- Sixteen of these carry a camera gimbal under a drone and keep the rotors' vibration out of the picture.
- They join two level plates, each 2 mm thick, with 9 mm between their facing surfaces. The upper plate is fixed to the aircraft and the gimbal hangs from the lower one.
- Each plate has an 8 mm round hole for every ball, in line with the other plate's. The nearest neighbours are 17 mm away, centre to centre.
- About 1 kg hangs from all sixteen together, and landings reach 3 g.
- The rotors turn 58 times a second in hover; the gimbal must swing well below that.
- They go in and come out by hand. 0 to 40 °C, sunlight, dust.
- 8,000 a year.

Each ball carries only 0.6 N, or 1.8 N in a hard landing, so softness matters more than strength. A solid rubber plug would be far too stiff. I make it hollow: a barrel 15 mm across and 9 mm high, with a wall of 1.4 mm at its waist. That leaves 2 mm to the next ball. Silicone keeps its softness over the temperature range and stands sunlight.

The gimbal's weight pulls the plates apart, so each end has an 8 mm neck and beyond it a button 13 mm across, which cannot slip back through the hole by itself. The button tapers outward at 20°, but only to 11.5 mm, so it can't be pushed straight into the 8 mm hole. One edge goes in first and the rest is worked in after it by hand; a 5.4 mm bore right through gives the rubber room to fold.

The same bore lets the moulder blow the ball off its core. It is compression-moulded in one piece, between two mould halves. How low the gimbal really swings has to be tested.

The part in build123d (millimetres):

```python
"""Damper ball. Hollow, so that the gimbal swings well below the rotors' 58 turns a second."""

import math
from build123d import *

CUT = Mode.SUBTRACT
PLATE_T = 2
DAMPER_GAP = 9
DAMPER_NECK = 8


def rods(d, start, end, at=((0, 0),), plane=Plane.XY, mode=Mode.ADD):
    with BuildSketch(plane.offset(start)) as circles:
        with Locations(*at):
            Circle(d / 2)
    extrude(circles.sketch, end - start, mode=mode)


def cones(d, start, end, draft, at=((0, 0),), plane=Plane.XY, mode=Mode.ADD):
    """Round bosses or cores, d across at start, which narrow by their draft toward end."""
    far = d / 2 - abs(end - start) * math.tan(math.radians(draft))
    with Locations(*[plane * Pos(x, y, (start + end) / 2) for x, y in at]):
        Cone(*((d / 2, far) if end > start else (far, d / 2)), abs(end - start), mode=mode)


def barrel(radius, high):
    with BuildSketch(Plane.XZ) as section:
        Circle(radius)
        Rectangle(radius + 1, high, align=(Align.MIN, Align.CENTER), mode=Mode.INTERSECT)
    revolve(section.sketch, Axis.Z)


def make_damper_core():
    with BuildPart() as part:
        barrel(6.1, DAMPER_GAP - 2.6)
        rods(5.4, -40, 40)
    return part.part


half, room = DAMPER_GAP / 2, make_damper_core()
with BuildPart() as part:
    barrel(7.5, DAMPER_GAP)
    rods(DAMPER_NECK, -half - PLATE_T, half + PLATE_T)
    for way in (1, -1):
        cones(13, way * (half + PLATE_T), way * (half + PLATE_T + 2), 20)
    add(room, mode=CUT)

result = part.part
```
